A floor-standing painting robot needs a base plate that joins its skid to everything above. Datum: the table's axis, x toward the spray side.

- Below lie three steel tubes along x, 200 mm wide and 1,000 long, centred at y = -450, 0 and 450, to be welded on.
- A round foot, 288 mm across, takes eight M12 on a 255 mm circle from 22.5°, and 8 mm dowels on that circle at 90° and 270°.
- A drum, whose flat back is at x = -400, takes M8 at radius 280 (±25°, ±75°, ±125°) and at (-360, ±92.4).
- Small threads: M5 pairs 24 mm apart at radius 178, at 210° and 230°; M4 at (-310, 25), (-310, -45), (-186, -48) and (-202, -48); M6 at (-280, -75).
- Worst tipping moment at the foot: 1,400 N m.
- Solvent booth; 20 a year.

The plate has to spread one round foot's moment over three tubes and hold all the threads. The worst M12 sees 4 x 1,400 / (8 x 0.255) = 2.7 kN.

I cut it from 20 mm S235, which welds to the tubes and is thick enough for the M12 threads without nuts, half of which would sit inside the middle tube. Laser cutting gives the outline with no tooling; the threads follow on the mill, and the two reamed dowel holes only after welding, since the middle tube's welds run between them and would shift them. Welding also pulls the plate out of flat, and the foot would rock on it: once the tubes are on, a round seat 290 mm across is skimmed flat, 0.5 mm deep, in the same setting as the dowel holes. That leaves 1 mm round the foot and 19.5 mm of plate for the M12 threads. The foot and all that it carries come 0.5 mm lower against the drum, and I ask their designers to allow for that.

It is 800 mm long, so its rear edge is flush with the drum's back at x = -400. Its width of 1,060 mm stops 20 mm short of the outer tubes' edges on each side, which leaves a ledge for the weld. The corners are chamfered by 8 mm. The M12 and M8 threads go right through; the small ones are blind.

The model, in CadQuery:

```python
"""Deck."""

import math
import cadquery as cq

DECK_L, DECK_W, DECK_T, DECK_CORNER = 800, 1060, 20, 8
BASE_R = 320
BASE_BACK = -400
BASE_FLAT = 120
FLANGE_IN = 54
PEDESTAL_PCD = 255
SEAT_D, SEAT_DEPTH = 290, 0.5  # the foot's seat
SENSOR_ANGLES = {0: 230, 180: 210}
PITCH = {3: 0.5, 4: 0.7, 5: 0.8, 6: 1.0, 8: 1.25, 10: 1.5, 12: 1.75}
SIDES = (1, -1)


def sin(degrees):
    return math.sin(math.radians(degrees))


def cos(degrees):
    return math.cos(math.radians(degrees))


def bolt_circle(pcd, count, first=0):
    return [(pcd / 2 * cos(first + 360 * k / count), pcd / 2 * sin(first + 360 * k / count)) for k in range(count)]


def turned(point, angle):
    x, y = point
    return (x * cos(angle) - y * sin(angle), x * sin(angle) + y * cos(angle))


def tapped(size, length):
    """length: what the screw needs; the tap goes two pitches further."""
    pitch = PITCH[size]
    d = round(size - pitch + 0.001, 1)
    r, thread = d / 2, length + 2 * pitch
    depth = length + 4 * pitch + 0.3 * d  # to the drill's point
    return (
        cq.Workplane("XZ")
        .polyline([
            (0, 2),
            (size / 2, 2),
            (size / 2, -thread),
            (r, -thread),
            (r, 0.6 * r - depth),
            (0, -depth),
        ])
        .close()
        .revolve(360, (0, 0, 0), (0, 1, 0))
    )


TANGENT = math.degrees(math.atan2(BASE_FLAT, BASE_BACK) - math.acos(BASE_R / math.hypot(BASE_FLAT, BASE_BACK)))


def drum_screws(inset):
    r, back = BASE_R - inset, BASE_BACK + inset
    rear = [(back, side * ((r - back * cos(TANGENT)) / sin(TANGENT) - 6)) for side in SIDES]
    return [(r * cos(a), r * sin(a)) for a in (-125, -75, -25, 25, 75, 125)] + rear


FLANGE_SCREWS = drum_screws(FLANGE_IN - 14)
PEDESTAL_SCREWS, PEDESTAL_DOWELS = bolt_circle(PEDESTAL_PCD, 8, 22.5), bolt_circle(PEDESTAL_PCD, 2, 90)
BATTERY_AT = (-310, -10)
BATTERY_SCREWS = [(0, side * 35) for side in SIDES]
SENSOR_SCREWS, EARTH_STUD, BOND_STUDS = [(side * 12, 178) for side in SIDES], (-280, -75), [(-186, -48), (-202, -48)]

# Blind tapped holes: size, length, places
BLIND_HOLES = [
    (4, 8, BOND_STUDS),
    (5, 12, [turned(p, angle - 90) for angle in SENSOR_ANGLES.values() for p in SENSOR_SCREWS]),
    (4, 9, [(BATTERY_AT[0] + x, BATTERY_AT[1] + y) for x, y in BATTERY_SCREWS]),
    (6, 11, [EARTH_STUD]),
]

piece = (
    cq.Workplane("XY", origin=(0, 0, DECK_T))
    .rect(DECK_L, DECK_W)
    .extrude(-DECK_T)
    .edges("|Z")
    .chamfer(DECK_CORNER)
    # The foot's seat is skimmed flat once the tubes are welded on
    .moveTo(0, 0)
    .circle(SEAT_D / 2)
    .cutBlind(-SEAT_DEPTH)
    .pushPoints(PEDESTAL_SCREWS)
    .hole(12)
    .pushPoints(PEDESTAL_DOWELS)
    .hole(8)  # after welding, in one setting with the seat
    .pushPoints(FLANGE_SCREWS)
    .hole(8)
)

for size, length, places in BLIND_HOLES:
    cutter = tapped(size, length)
    for x, y in places:
        piece = piece.cut(cutter.translate((x, y, DECK_T)))

result = piece
```
